- Joins a drone's navigation antenna to the top of its mast.
- Datum: the mast's axis.
- Above: the antenna, 73 mm across and 48 g, with a flat underside and two M3 threads, 5.5 mm deep, at x = ±10 mm. Its lead leaves the underside on the +y side, 22 mm from the axis.
- Below: a tube of 5 mm outside diameter. A 2.05 mm hole in its +y side, 5 mm below its top end, marks the heading.
- The antenna holds a compass, so it must not turn on the mast, and nothing magnetic may sit near it.
- About 1 N in any direction at full thrust, with vibration and rain.
- One per aircraft, 30 a year.

A compass that turns on its mast gives a false heading, so each joint needs something besides friction or glue. The mast goes 10 mm into a 5.1 mm blind bore and is glued, and a pin through a 2.05 mm cross hole fixes its angle. On top, two screws 20 mm apart fix the antenna's. They would also take it back to front, which turns the heading by 180°, so its lead must leave on the pin's side.

I turn the cup from 6061 bar, which is not magnetic. The screws enter the antenna itself and the pin sits 15 mm below it, so all three must be A4 stainless, and each is tried with a magnet before it goes in, as cold forming can leave even that slightly magnetic. The 8 mm neck leaves 1.45 mm of wall around the mast. The head widens to a 36 mm disc that seats the antenna's flat underside well outside its screws.

The screws come from below, so their heads need a flat. I step the neck out to 28 mm before the cone starts, which leaves about 3 mm between head and neck. The head is 12 mm thick there, so a 16 mm screw enters the antenna by 4 mm and can't bottom. It is solid apart from its holes, and the part weighs about 31 g.

CAD program (OpenSCAD, mm):

```openscad
// Mast cup.

$fn = 96;

M3_CLEAR = 3.2;
CHAMFER = 0.5;
GLUE_GAP = 0.1;
TUBE_PIN_HOLE = 2.05;
MAST_D = 5;
MAST_SEAT = 10;
MAST_PIN_Z = 5;
GNSS_SCREWS = [[-10, 0], [10, 0]];
CUP_D = 36;
CUP_RIM = 8;
CUP_CONE = 4;
CUP_NECK = 8;
CUP_H = 20;
C = CHAMFER;
CUP_OUTSIDE = [
    [CUP_NECK - 2 * C, 0],
    [CUP_NECK, C],
    [CUP_NECK, CUP_H - CUP_RIM - CUP_CONE],
    [CUP_D - 2 * CUP_CONE, CUP_H - CUP_RIM - CUP_CONE],
    [CUP_D, CUP_H - CUP_RIM],
    [CUP_D, CUP_H]
];
EPS = 0.01;

// Half the section of a round piece, from [diameter, z] points.
module section(points) {
    polygon([for (p = points) [p[0] / 2, p[1]]]);
}

module cup() {
    difference() {
        rotate_extrude()
            section(concat(CUP_OUTSIDE, [
                [0, CUP_H],
                [0, MAST_SEAT],
                [MAST_D + GLUE_GAP, MAST_SEAT],
                [MAST_D + GLUE_GAP, 0]
            ]));

        for (p = GNSS_SCREWS)
            translate([p[0], p[1], -EPS])
                cylinder(d = M3_CLEAR, h = CUP_H + 2 * EPS);

        translate([0, 0, MAST_SEAT - MAST_PIN_Z])
            rotate([-90, 0, 0])
                cylinder(d = TUBE_PIN_HOLE, h = CUP_NECK);
    }
}

cup();
```
